- One cap holds the two servos of a middle leg on the side of a walking robot's chassis.
- Datum: x = 0 at the outer flank, negative inward; y = 0 midway between the hips; z = 0 on the chassis floor.
- Servo cases: 12.4 wide, 22.8 high, 18.5 deep from the flank, at y = ±8.25. Upper flange holes at z = 25.6. Leads leave upward at x = -14 and run inward.
- Chassis: screw from below at x = -9; a 2.6 round hole at x = -15 and a 2.6 x 3.6 slot at x = -3.5, all on y = 0.
- The shell lies on top at z = 28, with a screw at x = -15.5.
- A 20 N push inward on the foot, 45 mm below the lower flange screws, pulls each upper one outward with 16 N.
- 40 a year, used indoors.

The space between the two cases is 4.1 mm, and everything that ties the cap down has to fit there. I use a T: a 4.8 mm roof over both servos on a single 3.7 mm post, which carries both locating pins and the chassis screw.

The push on the foot pulls 32 N outward at 25.6 mm height. Tipping about the outer edge, that is 32 x 25.6/9 = 91 N on the chassis screw if the shell gives no help. A 2 mm thread-forming screw in a 6.5 mm deep pilot in PETG should hold it; I would test one.

Two ducts, 5 mm wide and 3.6 mm deep, lead the servo cables inward. They end 8.5 mm from the flank, beyond the 6.5 mm flange-screw pilots. The cap is printed on its top, so post, pins and ducts need no support. It is symmetrical about y = 0, so one shape serves both sides.

The model, in build123d:

```python
"""Hip cap."""

from build123d import *

FLANGE_HOLES = 28
HIP_GAP = 16.5
DECK_X, POD_X = 25, 40
BAY_H = 23.2
DECK_T = 4.8
BAY_W = 12.8  # a servo is laid into the open underside of the cap, and its lead into the duct
DECK_H = BAY_H + DECK_T
EDGE = 0.8
POST_W, DECK_OUT = HIP_GAP - BAY_W, (HIP_GAP + BAY_W) / 2
CAP_DEPTH = 18.5
DUCT_X = 16.5
DUCT_Z = 26.8
CAP_DUCT_W = 5
CAP_SCREW = 9
CAP_PINS = (3.5, 15)
PIN_D = 2.4
PIN_H = 2
PILOT = 1.6
LEAD_IN = 0.3
PILOT_L = 6.5
PILOT_LONG = 7
WING_SCREW_X = 24.5
LOW = (Align.CENTER, Align.CENTER, Align.MIN)
HIGH = (Align.CENTER, Align.CENTER, Align.MAX)


def block(xs, ys, zs, mode=Mode.ADD):
    """A box between two values on each axis."""
    with Locations((sum(xs) / 2, sum(ys) / 2, sum(zs) / 2)):
        Box(abs(xs[1] - xs[0]), abs(ys[1] - ys[0]), abs(zs[1] - zs[0]), mode=mode)


def holes(places, way, d, depth, mouth=None):
    """Holes from the given places along way, with a 90 degree mouth."""
    mouth = mouth or d + 2 * LEAD_IN
    with Locations(*[Plane(p, z_dir=way) for p in places]):
        Cylinder(d / 2, depth, align=LOW, mode=Mode.SUBTRACT)
        Cone(mouth / 2, d / 2, (mouth - d) / 2, align=LOW, mode=Mode.SUBTRACT)


def pins(places):
    """Locating pins that point down, with a lead-in."""
    with Locations(*places):
        Cylinder(PIN_D / 2, PIN_H - LEAD_IN, align=HIGH)
        with Locations((0, 0, LEAD_IN - PIN_H)):
            Cone(PIN_D / 2 - LEAD_IN, PIN_D / 2, LEAD_IN, align=HIGH)


TOP_SCREW_H = BAY_H / 2 + FLANGE_HOLES / 2

with BuildPart() as cap:
    block((-CAP_DEPTH, 0), (-DECK_OUT, DECK_OUT), (BAY_H, DECK_H))
    chamfer(cap.edges().group_by(Axis.Z)[-1].sort_by(Axis.X)[1:], EDGE)
    block((-CAP_DEPTH, 0), (-POST_W / 2, POST_W / 2), (0, BAY_H))
    # Ducts for the leads
    for k in (-1, 1):
        block((-CAP_DEPTH, DUCT_X - DECK_X), (k * (HIP_GAP - CAP_DUCT_W) / 2, k * (HIP_GAP + CAP_DUCT_W) / 2), (BAY_H, DUCT_Z), Mode.SUBTRACT)
    pins([(-x, 0, 0) for x in CAP_PINS])
    holes([(-CAP_SCREW, 0, 0)], (0, 0, 1), PILOT, PILOT_L)
    holes([(WING_SCREW_X - POD_X, 0, DECK_H)], (0, 0, -1), PILOT, PILOT_LONG)
    holes([(0, k * HIP_GAP / 2, TOP_SCREW_H) for k in (-1, 1)], (-1, 0, 0), PILOT, PILOT_L)

result = cap.part
```
